- Turning base for a toy fire truck's boom. 100,000 a year.
- Datum: turning axis, at the skirt's foot; x to the truck's left, boom forward, z up.
- Below: a 12 mm boss, top z 6.3, and four 11.8 mm studs at (±8, ±8), top z 5.9. The toy screw's shoulder is 9.4 mm; its flange stops at z 8.9. The turret must stay free.
- Two sprung ribs press up at x ±18 to 19.6, 0.55 mm high; hold every 15°.
- Boom: 22 wide, 17 high, pivot at z 29.5, moving 0 to 70°. Right side: a 5.4 mm pin with flats 3.8 mm apart, to x −14.5, flats upright at 27°. Left side: a toy screw, flange at x 18.4.
- Under the boom, two sectors (x ±6.9 to 8.8, radius 13.5) have click grooves in their outer faces; hold about 0.14 N m.
- A hand on the basket puts about 90 N on the pivot, shared by its two sides.

The child drops the boom in from above, yet a hand on the basket tries to lift it out. A keyhole slot in the right ear solves both: it is about 4.1 mm wide, so the flatted pin enters only near 27°. At 0° the pin is 5.1 mm across the slot and stays in. The left ear bears on the screw, so the two share the 90 N.

The ears rise from a hollow round base, with their faces 22.4 mm apart for the 22 mm boom. The boom's heel and underside stop on the floor between them.

Two pawls, 1.5 mm thick, stand forward from ribs inside the base. The boom's sectors dip between them, and a ramped nose on each pawl falls into the grooves. The holding torque is to be tested.

Twenty-four grooves under the skirt take the sprung ribs. The screw's well has a 2.4 mm floor, thinner than the 2.6 mm gap that the tight screw leaves.

ABS gives pawls that spring. The core reaches them from below, and each ear needs one slide.

The part in CadQuery (millimetres):

```python
"""Turret."""

import math
import cadquery as cq

WALL = 1.6
FINE = 0.6  # draft of ribs, bosses and bores
SHUT = 3.2  # draft of edges along which steel shuts on steel
THREAD_D = 8
SHOULDER_L = 3
FLANGE_D = 15.5
CLEAR_D = 9.9  # hole for the shoulder
RUN_D = 9.7
LINK_T = 2.4
WELL_D = 16.8
CLICK_RAMP = 30
CLICK_DEPTH = 0.55
CLICK_PLAY = 0.05
BODY_FLOOR = 70
TURRET_Z = BODY_FLOOR + 0.2
TURRET_SEAT = 76.5
SKIRT_D, SKIRT_H, TURRET_D = 41.4, 7.5, 40.3
PIVOT_H, EAR_X, EAR_FACE, EAR_R = 29.5, 11.2, 18.2, 9.2
RING_D, RING_H = 14, 0.7  # boss round each ear's hole
TURRET_SIDE = [(-24, -2), (24, -2), (24, 11), (11.8, 19.5, 4), (9.4, PIVOT_H + EAR_R, 8.3), (-7, PIVOT_H + EAR_R, 8.6), (-12, 20, 8), (-24, 5.5)]
BOOM_H = 17
TRUNNION_L = 3.8
KEY_D, KEY_AF = 5.4, 3.8  # the pivot pin's flats pass the ear's slot at the boom's angle, and at both stops the pin can't lift
TURRET_CLICK = 15
FINGER_R = (7, 19.6)
SECTOR_X, SECTOR_R, PAWL_X, PAWL_T, PAWL_L, PAWL_Z, WINDOW_X = 8.8, 13.5, 9, 1.5, 10.8, (9.3, 18.8), (6.4, 7.7)


def mirrored(half):
    """The corners of an outline that is symmetric about u = 0, from those of one half."""
    return [*half, *((-c[0], *c[1:]) for c in reversed(half) if c[0])]


def outline(corners, inset=0.0):
    """A wire through corners (u, v) or (u, v, radius), moved inward by inset."""
    area = sum(a[0] * b[1] - b[0] * a[1] for a, b in zip(corners, [*corners[1:], corners[0]]))
    corners = list(corners if area > 0 else reversed(corners))
    spots, runs = [cq.Vector(*c[:2]) for c in corners], []
    for k, corner in enumerate(corners):
        come, go = (spots[k] - spots[k - 1]).normalized(), (spots[(k + 1) % len(spots)] - spots[k]).normalized()
        turn = math.atan2(come.cross(go).z, come.dot(go))
        inward = cq.Vector(-(come + go).y, (come + go).x).normalized()
        at, hand = spots[k] + inward * (inset / math.cos(turn / 2)), math.copysign(1, turn)
        radius = max(corner[2] - hand * inset, 0.5) if len(corner) > 2 and corner[2] else 0
        reach = radius * abs(math.tan(turn / 2))
        runs.append([at - come * reach, at + inward * (hand * radius * (1 / math.cos(turn / 2) - 1)), at + go * reach] if radius else [at])
    path = cq.Workplane("XY").moveTo(runs[0][-1].x, runs[0][-1].y)
    for run in [*runs[1:], runs[0]]:
        path = path.lineTo(run[0].x, run[0].y)
        if len(run) > 1:
            path = path.threePointArc(run[1], run[2])
    return path.close().val()


def rect(u0, u1, v0, v1):
    return outline([(u0, v0), (u1, v0), (u1, v1), (u0, v1)])


def disc(d, at=(0, 0)):
    return cq.Wire.makeCircle(d / 2, cq.Vector(*at), cq.Vector(0, 0, 1))


def prism(axis, start, end, wire, draft=0.0):
    """A wire drawn along an axis ("x": u, v are y, z; "y": x, z; "z": x, y), narrowing by the draft on its way."""
    name, way = {"x": ("YZ", 1), "y": ("XZ", -1), "z": ("XY", 1)}[axis]
    base = cq.Workplane(name).workplane(offset=way * start)
    return base.add(wire.moved(base.plane.location)).toPending().extrude(way * (end - start), taper=draft)


def both(solid):
    """Left-hand features with their mirror images."""
    return solid.mirror("YZ", union=True)


def turned(section):
    """A section (radius, z) revolved about z."""
    base = cq.Workplane("XZ")
    return base.add(outline(section).moved(base.plane.location)).toPending().revolve(360, (0, 0), (0, 1))


def run_of(depth, ramp=CLICK_RAMP):
    """How far a ramp runs to rise by the depth."""
    return depth / math.tan(math.radians(ramp))


def vee(depth, start, end, foot=0.2):
    """A click's rib or groove: it stands on z = 0 and runs along x."""
    return prism("x", start, end, outline(mirrored([(0.08 + run_of(depth + foot), -foot), (0.08, depth)])))


def turret_form(inset):
    floor = PIVOT_H - BOOM_H / 2 - 0.05
    return (
        prism("z", 0, 40, disc(TURRET_D - 2 * inset), 1.5)
        .intersect(prism("x", -200, 200, outline(TURRET_SIDE, inset)))
        .cut(prism("y", -30, 30, outline(mirrored([(EAR_X + inset - 0.1, floor - inset), (EAR_X + inset + 0.15, 42)]))))
        .cut(prism("z", 42, TURRET_SEAT - TURRET_Z + LINK_T * (1 - inset / WALL), disc(WELL_D + 0.4 + 2 * inset), FINE))
    )


def ear_hole():
    """Through the left ear; it bears on the screw's shoulder and on its crests."""
    pivot, step = (0, PIVOT_H), EAR_FACE - SHOULDER_L - 0.6
    return prism("x", EAR_FACE + 0.1, step, disc(RUN_D + 0.1, pivot), FINE).union(
        prism("x", step, EAR_X - 1, disc(THREAD_D + 0.4, pivot), FINE)
    )


def key_seat():
    """Through the right ear, at the foot of its slot."""
    return prism("x", -EAR_FACE, 1 - EAR_X, disc(KEY_D + 0.38, (0, PIVOT_H)), FINE)


def ear_faces():
    return both(prism("x", EAR_FACE - RING_H, 50, disc(FLANGE_D + 1, (0, PIVOT_H))))


def pawl_windows():
    """The boom's sectors dip through the floor and through the wall of the screw's well."""
    floor = PIVOT_H - BOOM_H / 2
    return both(
        prism("z", floor, PAWL_Z[1], rect(WINDOW_X[0], EAR_X - 0.15, -PAWL_L, PAWL_L), FINE)
        .union(prism("z", floor, PIVOT_H - SECTOR_R - 0.3, rect(WINDOW_X[0] + 0.05, EAR_X - 0.2, -8.6, 8.6), SHUT))
    )


def pawl_rooms():
    """From below, the core reaches the pawls through these."""
    flare = PAWL_Z[1] * math.tan(math.radians(SHUT))
    mouth = rect(WINDOW_X[1] - flare, EAR_X + 1 + flare, -8.8 - flare, 8.8 + flare)
    return both(prism("z", 0, PAWL_Z[1], mouth, SHUT))


def make_turret():
    pivot, top, crest = (0, PIVOT_H), PIVOT_H + EAR_R, SECTOR_X - CLICK_DEPTH
    turret = turret_form(0).union(
        turned([(0, 0), (SKIRT_D / 2, 0), (SKIRT_D / 2 - 0.12, SKIRT_H, 0.5), (0, SKIRT_H)])
    )

    # Pilaster up the skirt and each ear, the ring that the screw bears on, and the fork's lead-in
    turret = (
        turret
        .union(both(prism("z", SKIRT_H - 1, PIVOT_H - 3, rect(17.5, TURRET_D / 2, -3.5, 3.5), 1.2)))
        .union(both(prism("z", 0, SKIRT_H + 0.2, rect(17.5, SKIRT_D / 2 + 0.4, -3.8, 3.8), 1.2)))
        .cut(ear_faces())
        .union(both(prism("x", EAR_FACE - RING_H - 0.1, EAR_FACE, disc(RING_D, pivot), 10)))
        .cut(prism("y", -20, 20, outline(mirrored([(EAR_X, top - 1.2), (EAR_X + 1.2, top + 0.6)]))))
    )
    keep = prism("x", -30, 30, outline([(-9, PIVOT_H - 9.2, 8.6), (9, PIVOT_H - 9.2, 8.6), (10, 45), (-10, 45)]))
    slot = outline(mirrored([(KEY_AF / 2 + 0.15, PIVOT_H), (KEY_AF / 2 + 0.3, top - 1.5), (KEY_AF / 2 + 1.5, top + 0.5)]))
    slot_end = outline([(-5, 20), (-EAR_X - TRUNNION_L, 20), (-EAR_X - TRUNNION_L - 0.3, 43), (-5, 43)])
    turret = (
        turret
        .cut(turret_form(WALL).cut(keep))
        .cut(prism("z", 0, 20, disc(RUN_D)))
        .cut(ear_hole())
        .cut(key_seat())
        .cut(prism("x", -EAR_FACE - 0.1, -EAR_X - TRUNNION_L - 1.6, disc(CLEAR_D + 0.2, pivot), 3))
        .cut(prism("x", -30, 0, slot).intersect(prism("y", -9, 9, slot_end)))
    )

    # Each pawl stands out from a cross of ribs; the grooves are for the two sprung ribs under the skirt
    near, far = PAWL_L - 0.3, PAWL_L + 1.4
    left, right = PAWL_X - 0.11, PAWL_X + PAWL_T + 0.11
    root = outline([
        (WINDOW_X[0], near), (25, near), (25, far), (right, far),
        (right, 25), (left, 25), (left, far), (WINDOW_X[0], far),
    ])
    foot = 0.08 + run_of(PAWL_X - crest)
    pawl = [(PAWL_X, PAWL_L), (PAWL_X, foot), (crest, 0.08), (crest, -0.08), (PAWL_X, -foot), (PAWL_X + PAWL_T, -foot), (PAWL_X + PAWL_T, PAWL_L)]
    groove = vee(CLICK_DEPTH + CLICK_PLAY, FINGER_R[1] - 2, FINGER_R[1] + 0.3).val()
    grooves = cq.Workplane("XY").newObject(
        [groove.rotate(cq.Vector(0, 0, 0), cq.Vector(0, 0, 1), a) for a in range(0, 360, TURRET_CLICK)]
    )
    return (
        turret
        .union(both(prism("z", PIVOT_H, PAWL_Z[0], root, FINE)).intersect(turret_form(WALL / 2)))
        .cut(pawl_windows())
        .cut(pawl_rooms())
        .union(both(prism("z", PAWL_Z[1], PAWL_Z[0], outline(pawl), FINE)))
        .cut(grooves)
    )


result = make_turret()
```
